- Job: join a robot's elbow joint to its forearm at a right angle, with a cable running through. The datum is the crossing of the two axes: Z to the joint, X to the forearm.
- Joint flange: a 108 mm spigot enters 11 mm deep from the face at Z = 72. It has sixteen radial M4 threads at Z = 65.5, the first 11.25° from a 3 mm pin. The pin stands 2.5 mm out of the spigot's end, 50.25 mm from the axis on the +X side.
- The joint's housing, 120 mm across, turns 2 mm beyond that face.
- Forearm: a 92 mm spigot enters 13 mm deep from the face at X = 79, with twelve radial M4 threads at X = 73.5. Its shoulder is 104 mm across.
- Both must come apart from outside with the joint seized.
- Peak load: 200 N m about Z, which bends the forearm end.
- People work beside it, so no sharp edges. IP54.
- Quantity: 500 a year.

A hollow quarter bend that shrinks from 120 to 104 mm suits casting. I use A356 in a gravity die, with a sand core for the curved inside, then machine both ends and powder coat. Milling it from solid would turn most of the metal into chips.

The wall is 4.5 mm. The most stressed place is the forearm ring, 5 mm thick under its recess and pierced by countersinks. Even with the full width of all twelve heads taken out, 200 N m gives about 9 MPa there, so strength doesn't set the wall.

Each end is a ring with an H7 bore and countersunk radial holes, so the screws are reached from outside. The holes lie in a recess about 1 mm deep and 11 mm wide, which takes a flush cover band. At the joint end the spigot stops on a 3 mm ledge, and a 3.2 mm hole in the ledge takes the pin.

The outer rim at Z = 72 and the edges of both recesses are chamfered by 0.3 mm. Left square they would be sharp, and a finger can reach the rim at the 2 mm gap. The rim is 1 mm wide between gap and recess, so 0.4 mm of it stays straight between its two chamfers.

CAD program (CadQuery, mm):

```python
"""Elbow."""

from math import cos, radians, sin
import cadquery as cq

LARGE_R, GEAR_R, LARGE_SPIGOT = 60, 55, 11
FREE = 0.1
LEAD_IN, EDGE = 0.5, 0.3  # chamfers
SPIGOT_WALL = 7.5
STOP_T = 3
DOWEL = 3
SCREW, CLEAR = 4, 4.5
SUNK_HEAD = 8.96  # ISO 10642
FLANGE_R = GEAR_R - 1
MOUTH_R, DOWEL_R = FLANGE_R - SPIGOT_WALL, FLANGE_R - SPIGOT_WALL / 2
RING_T = LARGE_SPIGOT + STOP_T
COUPLING_R, COUPLING_BAND, COUPLING_SCREWS = LARGE_R - 0.1, 11, 16
JOINT_R, JOINT_AT, JOINT_BAND, JOINT_FIT_R, JOINT_SCREWS = 52, 79, 11, 46, 12
BAND_RECESS = 1
BAND_RIM = 1
SPIGOT = 13
SUNK = 0.2
ELBOW_FACE, ELBOW_WALL, ELBOW_FULL = 72, 4.5, 0.05
ELBOW_RINGS = JOINT_AT - SPIGOT - 1, ELBOW_FACE - RING_T  # x and z at which the bend meets its two end rings


def sunk_holes(plane, seat, fit_r, count):
    """Countersunk holes in the outer part of a tube joint."""
    depth = seat - fit_r + 0.6
    head_r = SUNK_HEAD / 2 + SUNK + 0.1
    hole = (
        cq.Workplane("XZ")
        .polyline([(-depth, 0), (-depth, CLEAR / 2), (CLEAR / 2 - head_r, CLEAR / 2), (0, head_r), (0, 0)])
        .close()
        .revolve(360, (0, 0, 0), (1, 0, 0))
        .val()
    )
    return (
        cq.Workplane(plane)
        .polarArray(seat + 0.1, 180 / count, 360, count)
        .eachpoint(lambda loc: hole.moved(loc), True)
    )


def elbow_bend(wall=0):
    """From the joint's ring (+Z) to the forearm ring (+X), lofted through circles that span the bend's inner and outer line."""
    big, small, (x, z) = LARGE_R, JOINT_R, ELBOW_RINGS
    circles = []
    for angle in range(0, 91, 10):
        c, n = cos(radians(angle)), sin(radians(angle))
        full = 1 + ELBOW_FULL * (2 * c * n) ** 2
        inner = cq.Vector(x - (x - big) * c, 0, z - (z - small) * n)
        outer = cq.Vector(x - (x + big) * c * full, 0, z - (z + small) * n * full)
        span = inner - outer
        plane = cq.Plane(origin=(inner + outer) * 0.5, xDir=span, normal=span.cross(cq.Vector(0, 1, 0)))
        circles.append(cq.Workplane(plane).circle(span.Length / 2 - wall).val())
    return cq.Workplane(obj=cq.Solid.makeLoft(circles))


x, z = ELBOW_RINGS
# Both rings are drawn with the bands' recesses, whose edges are broken for the hands beside the arm
groove_r, groove_top = COUPLING_R - BAND_RECESS, ELBOW_FACE - BAND_RIM
groove_low = groove_top - COUPLING_BAND
collar_r, collar_x = JOINT_R - BAND_RECESS, JOINT_AT - JOINT_BAND
stop_z = ELBOW_FACE - LARGE_SPIGOT

# The end that takes an output flange: its bore, the hole for its dowel and the screws' countersinks
flange_ring = (
    cq.Workplane("XZ")
    .polyline([
        (MOUTH_R, z), (LARGE_R, z),
        (LARGE_R, groove_low - EDGE), (LARGE_R - EDGE, groove_low),
        (groove_r, groove_low), (groove_r, groove_top),
        (LARGE_R - EDGE, groove_top), (LARGE_R, groove_top + EDGE),
        (LARGE_R, ELBOW_FACE - EDGE), (LARGE_R - EDGE, ELBOW_FACE),
        (FLANGE_R + LEAD_IN, ELBOW_FACE), (FLANGE_R, ELBOW_FACE - LEAD_IN),
        (FLANGE_R, stop_z), (MOUTH_R, stop_z),
    ])
    .close()
    .revolve(360, (0, 0, 0), (0, 1, 0))
    .cut(cq.Workplane("XY", origin=(DOWEL_R, 0, z)).circle(DOWEL / 2 + FREE).extrude(STOP_T))
    .cut(sunk_holes(
        cq.Plane(origin=(0, 0, groove_top - COUPLING_BAND / 2), xDir=(1, 0, 0), normal=(0, 0, 1)),
        groove_r, FLANGE_R, COUPLING_SCREWS,
    ))
)

tube_ring = (
    cq.Workplane("XZ")
    .polyline([
        (x, JOINT_FIT_R), (x, JOINT_R),
        (collar_x - EDGE, JOINT_R), (collar_x, JOINT_R - EDGE),
        (collar_x, collar_r),
        (JOINT_AT - EDGE, collar_r), (JOINT_AT, collar_r - EDGE),
        (JOINT_AT, JOINT_FIT_R + LEAD_IN), (JOINT_AT - LEAD_IN, JOINT_FIT_R),
    ])
    .close()
    .revolve(360, (0, 0, 0), (1, 0, 0))
    .cut(sunk_holes(
        cq.Plane(origin=(JOINT_AT - JOINT_BAND / 2, 0, 0), xDir=(0, 0, 1), normal=(1, 0, 0)),
        collar_r, JOINT_FIT_R, JOINT_SCREWS,
    ))
)

result = elbow_bend().cut(elbow_bend(ELBOW_WALL)).union(flange_ring).union(tube_ring)
```
